A drone's arm folds up for transport. This piece stops it at 90 degrees and holds it there until a finger releases it.

- Datum: the arm's axis when lowered. x runs outward from the joint's face, y across, z up.
- The arm turns about a cross pin at x -7, z 26.
- A 5 mm cross pin in the moving half stands at x 6, z -24 with the arm lowered.
- A 6 mm cross pin in the fixed half stands at x -12, z -13.
- Both halves have a 5 mm wide gap centred on y 8.5. From x -23 inward the fixed half is a tube of 59 mm bore.
- Load: a 1 g sideways jolt on the raised arm pulls with 1.7 kN.
- Dust and spray; 1,200 a year.

As the arm rises, the distance between the two pins grows from 21.1 to 75.7 mm. A flat link with a slot does the job: it turns on the moving pin, and its slot runs along the fixed one until its end stops the arm.

At that end the slot has a notch 4.5 mm deep. The link drops by its own weight, the notch falls over the pin, and the arm can't come down until a finger lifts the link. The slot is 7.8 mm wide, so grit doesn't jam the 6 mm pin; the notch is 6.3 mm, for a closer hold.

The link is 4 mm thick, to move freely in the 5 mm gaps. At the notch, the weakest place, a strip of 11.4 mm² remains on each side, and the one nearer the pin takes about 70% of the pull: 1,190 / 11.4 = 104 MPa, easy for 7075-T6. The flat shape is laser cut, tumbled to smooth the edges that fingers touch, and hard anodised against wear.

CAD program (build123d, mm):

```python
"""Arm stay. The slot's end stops the raised arm; there the stay drops with its notch over the pin, until a finger lifts it.

It is drawn flat: the origin is on the moving pin's axis, z runs along the pins, the slot runs toward -x, and the notch points to +y, which is the upper side in use.
"""

from build123d import *

PIN_X = -7
PIN_Z = 26
PIN_D = 5
FOLD = 90
STAY_EYE, STAY_POST, STAY_PIN = (6, -24), (-12, -13), (6, 50)  # x and z of its pins in the moving and the fixed half; diameter and length of the fixed one, ISO 8734
STAY_T = 4
STAY_W = 12
STAY_NOTCH = 4.5
STAY_TAIL = 8
STAY_PLAY = 1.5
UP = (Align.CENTER, Align.CENTER, Align.MIN)


def rods(places, way, d, length, mode=Mode.ADD):
    with Locations(*[Plane(place, z_dir=way) for place in places]):
        Cylinder(d / 2, length, align=UP, mode=mode)


def holes(places, way, d, depth):
    rods(places, way, d, depth, Mode.SUBTRACT)


Z = Vector(0, 0, 1)
STAY_L = (Vector(PIN_X, PIN_Z) + (Vector(STAY_EYE) - Vector(PIN_X, PIN_Z)).rotate(Axis.Z, FOLD) - Vector(STAY_POST)).length

slot = STAY_PIN[0] + 0.3
start, end = -19, (slot - STAY_PIN[0]) / 2 - STAY_L
with BuildPart() as stay:
    with BuildSketch() as plan:
        Polygon((0, STAY_W / 2), (end + slot, STAY_W / 2 + STAY_NOTCH), (end - STAY_TAIL, STAY_W / 2 + STAY_NOTCH), (end - STAY_TAIL, -STAY_W / 2 - STAY_PLAY),
                (start, -STAY_W / 2 - STAY_PLAY), (0, -STAY_W / 2), align=None)
        fillet(plan.vertices().group_by(Axis.X)[0], STAY_TAIL)
        Circle(STAY_W / 2)
        SlotCenterPoint(((start + end + STAY_PLAY / 2) / 2, -STAY_PLAY / 2), (end + STAY_PLAY / 2, -STAY_PLAY / 2), slot + STAY_PLAY, mode=Mode.SUBTRACT)
        SlotCenterPoint((end, STAY_NOTCH / 2), (end, 0), slot, mode=Mode.SUBTRACT)
    extrude(amount=STAY_T)
    holes([(0, 0, 0)], Z, PIN_D + 0.2, STAY_T)

result = stay.part
```
